The panel closes the top of a pool robot's dome and surrounds its two water outlets; lengths run from the robot's centre and heights from the pool floor. The opening is an oval of 237 × 144 mm (ends R600, corners R40, sides R290) with a ledge 2.7 mm wide between its screw tabs and 3 mm under the dome's skin, 159 mm high in the middle and 156.5, 149.5, 138 and 126 mm at even steps to the ends, and four 2.9 mm screws come up through pads with tops at 143 mm, at ±82 and ±47 mm. Each outlet has a flap 37 mm wide, hinged at 70.5 mm and 156.5 mm high, with its outer face on an R130 arc about a point at 19 and 38.5 mm, its tip at 108 mm and 3.4 mm pins out to ±23.5 mm that lie in notches open at the top; it must swing up 70° and stop, in sun and chlorinated water, for 50,000 robots a year.

This is the face most exposed to the sun, so it is ASA, injection moulded with a 2.5 mm wall. It crowns to 179.5 mm, and its edge follows the ledge, 0.2 mm above it. The draft on its sides widens the seam to the dome with height, from 0.3 mm at the ends to 0.8 mm at the middle of the long sides.

Each outlet lies in a recess whose floor follows the flap's own R130 arc, so a shut flap lies flush. The walls lean 8° and the corners are rounded. The flap's opening has 0.4 mm of play. A notch at the hinge gives the flap's root room, and the panel's edge there stops the flap at 70°. Recess, opening and notch all draw up or down, so the mould needs no slides.

The pins' notches are open at the top, and the panel closes them: ribs reach down to within 0.4 mm of each pin. Four bosses stand on the dome's pads and take the screws from below, so none shows on top.

The model, in CadQuery:

```python
"""Top panel."""

import math
import cadquery as cq

PANEL = (118.5, 72, 600, 40, 290)
WALL = 2.5
PANEL_EDGE = (162, 159.5, 152.5, 141, 129)
REBATE = 3
PANEL_SCREWS = [(sx * 82, sy * 47) for sx in (1, -1) for sy in (1, -1)]
PANEL_PAD_Z = (136, 143)
PANEL_ROWS = [(0, 179.5, 72, 162.5, 2.2), (25, 178, 71, 161, 2.3), (50, 173.5, 68, 155.5, 2.6), (75, 166, 61, 147.5, 3.8), (100, 150, 50, 137, 5), (125, 128, 42, 121, 5)]
SEAM = 0.2
RECESS_X, RECESS_Y, RECESS_R, RECESS_DRAFT = (80.5, 114), 34.5, 13, 8  # at the recess's lowest level
RECESS_Z, RECESS_BLEND = 131, 1.2
FLOOR_CENTRE, FLOOR_R = (19, 38.5), 130  # the recess floor and the flap share one arc
FLAP_W, FLAP_TIP_X, FLAP_HINGE_X, FLAP_PIN_D, FLAP_PIN_Y = 37, 108, 70.5, 3.5, 23.5
FLAP_HINGE_Z = FLOOR_CENTRE[1] + math.sqrt((FLOOR_R - WALL / 2) ** 2 - (FLAP_HINGE_X - FLOOR_CENTRE[0]) ** 2)
LINTEL_Z = 163.6
SMALL = (2.9, 2.3, 3.2, 6.5)


def slope(degrees):
    return math.tan(math.radians(degrees))


def polar(r, degrees):
    return r * math.cos(math.radians(degrees)), r * math.sin(math.radians(degrees))


def both_ends(shape):
    return shape.union(shape.rotate((0, 0, 0), (0, 0, 1), 180))


def block(x0, x1, y0, y1, z0, z1, draft=1.0):
    """A block that has these sizes at z0 and narrows toward z1."""
    base = cq.Workplane("XY", origin=((x0 + x1) / 2, (y0 + y1) / 2, z0))
    return base.rect(x1 - x0, y1 - y0).extrude(z1 - z0, taper=draft)


def oval_arcs(plan, inset=0):
    """Centre, radius and angles of the end, corner and side arcs in the first quadrant."""
    a, b, end, corner, side = (size - inset for size in plan)
    p, q = cq.Vector(a - end, 0), cq.Vector(0, b - side)
    gap, way = (q - p).Length, (q - p).normalized()
    along = ((end - corner) ** 2 - (side - corner) ** 2 + gap**2) / (2 * gap)
    k = p + way * along + cq.Vector(-way.y, way.x) * math.sqrt((end - corner) ** 2 - along**2)
    first, second = (math.degrees(math.atan2((k - c).y, (k - c).x)) for c in (p, q))
    return (p, end, 0, first), (k, corner, first, second), (q, side, second, 90)


def oval(plan, inset, z):
    """The outline at height z."""
    end, corner, side = oval_arcs(plan, inset)

    def at(arc, angle, sx, sy):
        x, y = polar(arc[1], angle)
        return sx * (arc[0].x + x), sy * (arc[0].y + y)

    outline = cq.Workplane("XY", origin=(0, 0, z)).moveTo(*at(end, -end[3], 1, 1))
    for s in (1, -1):
        for arc, a, b, sx in (
            (end, -end[3], end[3], s),
            (corner, corner[2], corner[3], s),
            (side, side[2], 180 - side[2], s),
            (corner, corner[3], corner[2], -s),
        ):
            outline = outline.threePointArc(at(arc, (a + b) / 2, sx, s), at(arc, b, sx, s))
    return outline.close().val()


def taper(plan, *levels):
    """The outline lofted through levels (z, inset)."""
    return cq.Workplane(obj=cq.Solid.makeLoft([oval(plan, inset, z) for z, inset in levels], True))


def height(heights, t):
    """A smooth curve through heights at even steps from t = 0, where it is level, to t = 1."""
    h = [heights[1], *heights, 2 * heights[-1] - heights[-2]]
    k = min(int(abs(t) * (len(heights) - 1)), len(heights) - 2)
    u, (a, b, c, d) = abs(t) * (len(heights) - 1) - k, h[k:k + 4]
    return b + u * (c - a + u * (2 * a - 5 * b + 4 * c - d + u * (3 * (b - c) + d - a))) / 2


def boss(screw, z0, z1, at):
    """A boss with its drafted pilot hole right through, the mouth at z0."""
    hole, d = screw[1], screw[3]
    way, grow, r = math.copysign(1, z1 - z0), abs(z1 - z0) * slope(0.6), hole / 2 + 0.05
    profile = [(r + 0.4, z0), (d / 2, z0), (d / 2 + grow, z1), (r - grow, z1), (r, z0 + 0.4 * way)]
    return cq.Workplane("XZ").polyline(profile).close().revolve(360, (0, 0, 0), (0, 1, 0)).translate((*at, 0))


def under_panel(depth):
    """Everything under the panel's crowned face, lowered by depth."""
    sections, reach = [], 1.25
    for k in range(1 - len(PANEL_ROWS), len(PANEL_ROWS)):
        x, crown, wide, edge, full = PANEL_ROWS[abs(k)]
        points = []
        for s in (reach * i / 8 for i in range(-8, 9)):
            fall = (crown - edge) * (abs(s) ** full if abs(s) < 1 else 1 + full * (abs(s) - 1))
            steep = (crown - edge) * full * min(abs(s), 1) ** (full - 1) / wide
            points.append((s * wide, crown - fall - depth * math.hypot(1, steep, (x / 125) ** 2)))
        section = (
            cq.Workplane("YZ", origin=(math.copysign(x, k), 0, 0))
            .spline(points, parameters=list(range(len(points))))
            .lineTo(points[-1][0], 90)
            .lineTo(points[0][0], 90)
            .close()
        )
        sections.append(section.val())
    return cq.Workplane(obj=cq.Solid.makeLoft(sections))


def under_ledge(reach=200):
    """Everything up to 0.2 mm above the dome's ledge, where the panel's edge ends."""
    a = PANEL[0]
    points = [(x, height(PANEL_EDGE, x / a) - REBATE + SEAM) for x in (a * k / 16 for k in range(-17, 18))]
    z = points[-1][1]
    return (
        cq.Workplane("XZ", origin=(0, reach, 0))
        .spline(points, parameters=list(range(len(points))))
        .lineTo(reach, z)
        .lineTo(reach, 80)
        .lineTo(-reach, 80)
        .lineTo(-reach, z)
        .close()
        .extrude(2 * reach)
    )


def under_floor(depth):
    """Everything under the arc of the +X recess's floor, lowered by depth."""
    x, z = FLOOR_CENTRE
    return cq.Workplane("XZ", origin=(x, 60, z)).circle(FLOOR_R - depth).extrude(120)


def recess(grow):
    """The recess round the +X outlet."""
    (x0, x1), z, top = RECESS_X, RECESS_Z - grow, 180
    flare = (top - z) * slope(RECESS_DRAFT)
    length, width = x1 - x0 + 2 * grow, 2 * (RECESS_Y + grow)
    lower = cq.Sketch().rect(length, width).vertices().fillet(RECESS_R + grow)
    upper = cq.Sketch().rect(length + 2 * flare, width + 2 * flare).vertices().fillet(RECESS_R + grow)
    return (
        cq.Workplane("XY", origin=((x0 + x1) / 2, 0, z))
        .placeSketch(lower, upper.moved(cq.Location(cq.Vector(0, 0, top - z))))
        .loft(ruled=True)
        .cut(under_floor(grow))
    )


def flap_outline(play, inner, outer):
    """The flap's curved plate, from its hinge to its tip, between two depths under the floor's arc."""
    x, z = FLOOR_CENTRE
    start = math.degrees(math.acos((FLAP_HINGE_X - x) / (FLOOR_R - WALL / 2)))
    end = math.degrees(math.acos((FLAP_TIP_X - x) / FLOOR_R) - play / FLOOR_R)
    middle, low, high = (start + end) / 2, FLOOR_R - inner, FLOOR_R - outer
    return (
        cq.Workplane("XZ", origin=(x, FLAP_W / 2 + play, z))
        .moveTo(*polar(low, end))
        .lineTo(*polar(high, end))
        .threePointArc(polar(high, middle), polar(high, start))
        .lineTo(*polar(low, start))
        .threePointArc(polar(low, middle), polar(low, end))
        .close()
        .extrude(FLAP_W + 2 * play)
    )


def hinge_notch():
    return block(FLAP_HINGE_X - 2.2, RECESS_X[0] + 1, -FLAP_W / 2 - 0.6, FLAP_W / 2 + 0.6, 148, LINTEL_Z, 0.6)


def make_panel():
    plug = taper(PANEL, (120, SEAM), (185, SEAM + 0.9))

    room = under_panel(WALL).intersect(taper(PANEL, (115, SEAM + 2.2), (186, SEAM + 3.3)))
    room = room.cut(both_ends(recess(WALL)))
    for at in PANEL_SCREWS:
        room = room.cut(boss(SMALL, PANEL_PAD_Z[1], 170, at))
    for y in (FLAP_PIN_Y - 2, 2 - FLAP_PIN_Y):  # ribs that keep the flaps' pins down
        room = room.cut(both_ends(block(FLAP_HINGE_X - 4, RECESS_X[0] - 4, y - 1, y + 1, 175, FLAP_HINGE_Z + FLAP_PIN_D / 2 + 0.3, 0.6)))

    middle = cq.Workplane("XY").box(140, 180, 100).translate((0, 0, 140))
    panel = (
        under_panel(0)
        .intersect(plug)
        .cut(room)
        .cut(under_ledge().cut(taper(PANEL, (100, 3.1), (180, 3.1)).cut(middle)))
        .cut(both_ends(recess(0)))
        .cut(both_ends(hinge_notch()))
        .cut(both_ends(flap_outline(0.4, WALL + 1.5, -0.5)))
    )
    crown = max(panel.faces().vals(), key=lambda f: f.Area() * f.normalAt().z)
    rims = [e for wire in crown.innerWires() for e in wire.Edges()]
    return panel.newObject(rims).fillet(RECESS_BLEND)


result = make_panel()
```
